- Job: left side of the boarded wooden house on a 1920s steam shovel, as a 1:87 kit for home building.
- Datum: deck top at the swing axis; x rearward, z up, left is -y.
- The wall stands on the deck, whose edge is at y -15.3, against kerbs with their outer face at y -14. The kerbs run from x -0.4 to 9 and from x 20.4 to 33.5.
- The house runs from x -10 to 34.5. The rear wall butts against the inner face at x 33.5 to 34.5, and a front gable at x -10 to -9, from z 23 up.
- The roof sits on the top edge at z 25.3.
- To be seen and reached from outside: levers at x -8.5, a seat at x -3, and a winch head at x 16.5, z 8.5.
- Load: 1 N from a finger.
- Quantity: 5,000 a year, by a small plastics moulder.

This is a flat panel with two openings, so it is moulded lying flat in polystyrene, 1.0 mm thick. All the detail stands on or is cut into the outer face, and the tool opens straight without slides.

The front opening, 7.2 mm wide, shows levers and seat. The doorway, 9.4 mm wide, shows the winch head and lets tweezers in. Both are 23 mm high, which leaves a 2.3 mm lintel under the roof and matches the gable's lower edge. Both are clear of the kerbs: the front opening lies ahead of them, and the doorway between them.

Vee grooves every 1.1 mm read as boards of about 96 mm at full size. They are only 0.15 mm deep, so 0.85 mm of wall remains. Each opening has a jamb standing 0.5 mm proud and three tapered strap hinges. The front post is only 1.4 mm wide and is weak until its foot is cemented to the deck.

The part in CadQuery (millimetres):

```python
"""Left wall. x and z are the brief's; y is 0 at the wall's inner face, which stands at the brief's y -14. The near side is -y."""

import cadquery as cq

WALL = 0.8
PANEL = 1.0
RELIEF = 0.15
FRONT = -10
REAR = 34.5
EAVE = 25.3
LINTEL = 23
OPENINGS, HINGE_ZS, BOARD = ((-8.6, -1.4), (10, 19.4)), (4, 12.5, 21), 1.1
OVERHANG = 0.5


def side(x=0, near=0):
    """A workplane in x and z, so far toward the near side; it extrudes toward that side."""
    return cq.Workplane("XZ", origin=(x, -near, 0))


def grooves(start, end):
    """Vee joints between boards, in a face that looks to -y."""
    s = cq.Workplane("XY")
    for i in range(1, int((end - start) / BOARD)):
        x = start + BOARD * i
        s = s.polyline([(x - RELIEF, -PANEL), (x + RELIEF, -PANEL), (x, RELIEF - PANEL)]).close()
    return s.extrude(EAVE)


wall = side(FRONT).rect(REAR - FRONT, EAVE, centered=False).extrude(PANEL)
for x0, x1 in OPENINGS:
    wall = wall.cut(side(x0).rect(x1 - x0, LINTEL, centered=False).extrude(PANEL))
wall = wall.cut(grooves(FRONT + 0.8, REAR))

# strap hinges
hinges = side(near=PANEL - RELIEF)
for _, x1 in OPENINGS:
    x = x1 + WALL / 2
    for z in HINGE_ZS:
        hinges = hinges.polyline(
            [(x, z - 0.7), (x + 3.4, z - 0.15), (x + 3.4, z + 0.15), (x, z + 0.7)]
        ).close()
wall = wall.union(hinges.extrude(2.5 * RELIEF))

# jambs
for _, x in OPENINGS:
    wall = wall.union(
        side(x, PANEL - RELIEF).rect(WALL, LINTEL, centered=False).extrude(RELIEF + OVERHANG)
    )

result = wall
```
